Between the two stages of a planetary servo gearbox, this wheel takes up to 59 N m from a carrier behind it and drives four planets around it. Measured rearward from the planets' middle, the planets (24 teeth, module 1, right-handed 6° helix, 21 mm wide, centres at 24.13 mm radius) are followed by its only bearing, 20 x 32 x 7, at 14 to 21 mm, and by the driving carrier's socket, 15 mm square with its corners on an 18 mm circle, at 23.4 to 30.5 mm. The mesh thrusts with 495 N in either direction, the carrier must not come off, the wheel must find its own centre among the planets, and 2,000 a year run in oil.

Four planets centre a sun better than two bearings would, so this one hangs in its single bearing and can tilt.

It has 24 left-handed teeth and is 22 mm wide, which covers the planets with 0.5 mm to spare at each end. Behind the teeth a 21.5 mm collar lies just under their 21.6 mm root circle. The hob runs out over it, and the bearing rests against it. A snap-ring groove behind the bearing takes thrust the other way.

The rear end is a 15 mm square, 0.03 mm oversize, which is pressed into the carrier. It passes the torque by shape, and the press fit removes play. Even a plain 15 mm round would see only 89 MPa at 59 N m.

31CrMoV9 is turned, milled, hobbed and nitrided, which keeps it round and straight. Grinding then finishes the bearing seat and the square.

The model, in CadQuery:

```python
"""Output sun, drawn about z with its front toward +z. The planets' middle lies at z = -9."""

import math
import cadquery as cq

EDGE = 0.3
LEAD = 0.5
PRESS = 0.03
LIGHT_FIT = 0.01
HELIX, PRESSURE_ANGLE = 6, 20  # suns left-handed, planets and rings right-handed; at 182 N m on the gearbox's output shaft the output sun thrusts with 495 N, 0.22 C0 of its bearing
ADDENDUM = 1
DEDENDUM = 1.25
THINNING = 0.004
OUT_MODULE = 1
OUT_SUN = 24
OUT_Z = -9
OUT_WIDTH = 21
OVERHANG = 0.5  # suns and rings are so much wider on each side


def pitch_d(module, teeth):
    return module * teeth / math.cos(math.radians(HELIX))


def helix_lead(module, teeth):
    return math.pi * pitch_d(module, teeth) / math.tan(math.radians(HELIX))


OUT_FRONT, OUT_REAR = OUT_Z + OUT_WIDTH / 2 + OVERHANG, OUT_Z - OUT_WIDTH / 2 - OVERHANG


def tip_d(module, teeth):
    return pitch_d(module, teeth) + 2 * ADDENDUM * module


SUN_BEARING, SUN_BEARING_Z = (20, 32, 7), -30  # 61804
CLIP_T, CLIP_SLOT = 1.2, 1.3  # rings are picked by thickness, so that their bearings have no end float
SHAFT_RING = (19.2, 22.7, 2.5)
SUN_RING_Z = SUN_BEARING_Z - CLIP_T
DRIVE_D = 18
DRIVE_FLATS = 15
DRIVE_Z = -32.4
DRIVE_END = -39.3
OUT_SUN_COLLAR, SUN_JOURNAL = 21.5, SUN_BEARING[0] + LIGHT_FIT


def polar(radius, angle):
    return radius * math.cos(math.radians(angle)), radius * math.sin(math.radians(angle))


def tooth_half_angle(module, teeth, radius, thinning):
    """Half of the angle that an involute tooth spans at a radius."""
    pitch_r = pitch_d(module, teeth) / 2
    angle = math.atan(math.tan(math.radians(PRESSURE_ANGLE)) / math.cos(math.radians(HELIX)))
    there = math.acos(min(pitch_r * math.cos(angle) / radius, 1))
    return math.degrees(math.pi / teeth / 2 - thinning / pitch_r / 2 + math.tan(angle) - angle - math.tan(there) + there)


def tooth_gap(module, teeth, hand, middle, width, thinning=THINNING):
    """One helical gap. At its middle a wheel has a tooth on +x."""
    pitch_r = pitch_d(module, teeth) / 2
    floor, mouth = pitch_r - DEDENDUM * module, pitch_r + (ADDENDUM + 0.2) * module
    steps = 6
    radii = [floor + (mouth - floor) * k / steps for k in range(steps + 1)]
    flank = [(r, 180 / teeth - tooth_half_angle(module, teeth, r, thinning)) for r in radii]
    wires = []
    for part in (-0.5, -0.17, 0.17, 0.5):
        rise = (width + 0.5) * part
        centre = 180 / teeth + hand * 360 * rise / helix_lead(module, teeth)
        left, right = ([polar(r, centre + side * half) for r, half in flank] for side in (1, -1))
        wires.append(
            cq.Workplane("XY", origin=(0, 0, middle + rise))
            .spline(left)
            .lineTo(*right[-1])
            .spline(right[-2::-1], includeCurrent=True)
            .close()
            .val()
        )
    return cq.Solid.makeLoft(wires)


tip_r = tip_d(OUT_MODULE, OUT_SUN) / 2
collar_r, journal_r, drive_r = OUT_SUN_COLLAR / 2, SUN_JOURNAL / 2, (DRIVE_D + PRESS) / 2
shoulder_z = SUN_BEARING_Z + SUN_BEARING[2]

sun = (
    cq.Workplane("XZ")
    .polyline([
        (0, OUT_FRONT),
        (tip_r - LEAD, OUT_FRONT),
        (tip_r, OUT_FRONT - LEAD),
        (tip_r, OUT_REAR + LEAD),
        (tip_r - LEAD, OUT_REAR),
        (collar_r, OUT_REAR),
        (collar_r, shoulder_z),
        (journal_r, shoulder_z),
        (journal_r, DRIVE_Z + EDGE),
        (journal_r - EDGE, DRIVE_Z),
        (drive_r, DRIVE_Z),
        (drive_r, DRIVE_END + LEAD),
        (drive_r - LEAD, DRIVE_END),
        (0, DRIVE_END),
    ])
    .close()
    .revolve(360, (0, 0), (0, 1))
)

# four flats
flats = (
    cq.Workplane("XY", origin=(0, 0, DRIVE_END))
    .circle(DRIVE_D)
    .rect(DRIVE_FLATS + PRESS, DRIVE_FLATS + PRESS)
    .extrude(DRIVE_Z - DRIVE_END)
)
sun = sun.cut(flats).faces("<Z").edges("%LINE").chamfer(EDGE)

ring_groove = (
    cq.Workplane("XY", origin=(0, 0, SUN_RING_Z))
    .circle((SUN_JOURNAL + 1) / 2)
    .circle(SHAFT_RING[0] / 2)
    .extrude(CLIP_SLOT)
)
sun = sun.cut(ring_groove)

gap = tooth_gap(OUT_MODULE, OUT_SUN, -1, OUT_Z, OUT_FRONT - OUT_REAR)
gaps = cq.Workplane("XY").polarArray(0, 0, 360, OUT_SUN).eachpoint(lambda loc: gap.moved(loc))

result = sun.cut(gaps)
```
